Job: carry the output angle of a robot joint back through its hollow motor to a magnetic encoder, and let the joint's wires pass inside. Quantity: 1,200 a year, two per arm.

Zero is the motor-side end of the output flange's bore, positive toward the encoder.
- Flange, aluminium: 20 mm bore from -10 to 0. The last millimetre at -10 is kept for the collar of a plastic wire liner.
- Liner: snaps in from that end. Its neck is 17.36 mm and 4 mm long, followed by an 18 mm bead 2 mm long.
- Motor shaft: 23 mm bore from 1 to 102.5, turning at up to 3030 rpm around your part.
- Encoder hub: seats against a shoulder at 103, is centred on 20 mm, has an M20 × 0.5 thread from 108 to 113 and ends at 113.
- Wires: they run in a plastic sleeve of 16.9 mm outside diameter.

The only load is bearing and seal drag, but the hub must run true.

The motor shaft leaves 23 mm and the wire sleeve needs 16.9 mm. Tube of 22 mm outside and 17 mm inside fits between them with 0.5 mm of air to the spinning shaft. So I start from 304 stainless tube and turn only the ends. The steel is nearly non-magnetic, which suits the encoder beside it.

At the flange end, 9 mm is turned to 20.03 mm for a press fit, and the full 22 mm forms the shoulder that stops it. Inside, a 17.4 mm seat and an 18.04 mm groove take the liner's neck and bead. The wall over the groove is still 1 mm.

At the encoder end, the tube steps down at 103 mm to 19.98 mm. That centres the hub with 0.02 mm of play and gives it a square shoulder to be screwed against. The fine thread cuts little from the 1.5 mm wall there. The tube ends at 112.8 mm, just inside the hub.

The part in FreeCAD (millimetres):

```python
"""Shoulder cable tube. The brief's zero lies at z = -65 here; z runs toward the encoder in both."""

import math

import FreeCAD as App
import Part
from FreeCAD import Vector

SLIP = 0.04
TUBE_PRESS = 0.03
HUB_SLIP = 0.02
EDGE = 0.3  # lead-in chamfer on thin walls
SPIGOT = 5  # length of the centring spigots on tubes and nose rings
WAVE_SPRING = 1
BEARING_LIP = 1.5
PILOT = 1.5
DISH = 4
HUB_TOP = 2
LINER_FLANGE = 1
LINER_NECK = 4
BEAD_GROOVE = 2.65

# Shafts, bearings and encoder of a joint
tube = 20  # cable tube at its ends
tube_bore = 17
bead_height = 0.3  # of the cable liner and the grommet
rear_bearing_width = 4
tail_bearing_width = 4
tube_stock = tube + 2
liner_seat = tube_bore + 0.4
bead = liner_seat + 2 * bead_height

# Brake, carrier and drive board behind the motor
brake_height = 14

# One size of joint. z runs along the barrel toward the cap, x along the branch; they cross at the origin.
seam = -78  # z of the turning seam
ring = 6  # width of the nose ring
flange_plate = 8
gear_length = 32  # strain wave unit
adapter = 6
stack = 32
end_turns = 6

nose = seam + ring
gear_front = nose + SPIGOT
flange_floor = gear_front - flange_plate
gear_back = gear_front + gear_length
casing_front = gear_back + adapter
adapter_back = casing_front + PILOT
stack_front = adapter_back + 1 + end_turns
stack_back = stack_front + stack
rear_bearing = stack_back + end_turns + 1.5
spring = rear_bearing + rear_bearing_width
brake = spring + WAVE_SPRING + BEARING_LIP
code = brake + brake_height + 6.5


def outline(*corners):
    """Corners (diameter, z) or (diameter, z, chamfer) of a turned section, as points (radius, z)."""
    plain, points = [(c[0] / 2, c[1]) for c in corners], []
    for k, (corner, here) in enumerate(zip(corners, plain)):
        if len(corner) == 2:
            points.append(here)
            continue
        for other in (plain[k - 1], plain[(k + 1) % len(plain)]):
            share = corner[2] / math.dist(here, other)
            points.append(tuple(a + (b - a) * share for a, b in zip(here, other)))
    return points


def turn(points):
    corners = [Vector(r, 0, z) for r, z in points]
    section = Part.Face(Part.makePolygon(corners + corners[:1]))
    return section.revolve(Vector(0, 0, 0), Vector(0, 0, 1), 360)


tail_bearing = code - DISH - tail_bearing_width
start, end = flange_floor + LINER_FLANGE, code + HUB_TOP - 0.2

bead_groove = bead + SLIP
near = start + LINER_NECK - 0.2
groove = near + BEAD_GROOVE


def tube_outline():
    """The output shaft, pressed into the flange up to its shoulder: it carries the wires, and the output's code ring at its far end."""
    back, step = gear_front + 2, tail_bearing
    return outline(
        (liner_seat, start),
        (tube + TUBE_PRESS, start, EDGE),
        (tube + TUBE_PRESS, back),
        (tube_stock, back),
        (tube_stock, step),
        (tube - HUB_SLIP, step),
        (tube - HUB_SLIP, end, EDGE),
        (tube_bore, end),
        (tube_bore, groove),
        (bead_groove, groove),
        (bead_groove, near),
        (liner_seat, near),
    )


result = turn(tube_outline())
Part.show(result)
```
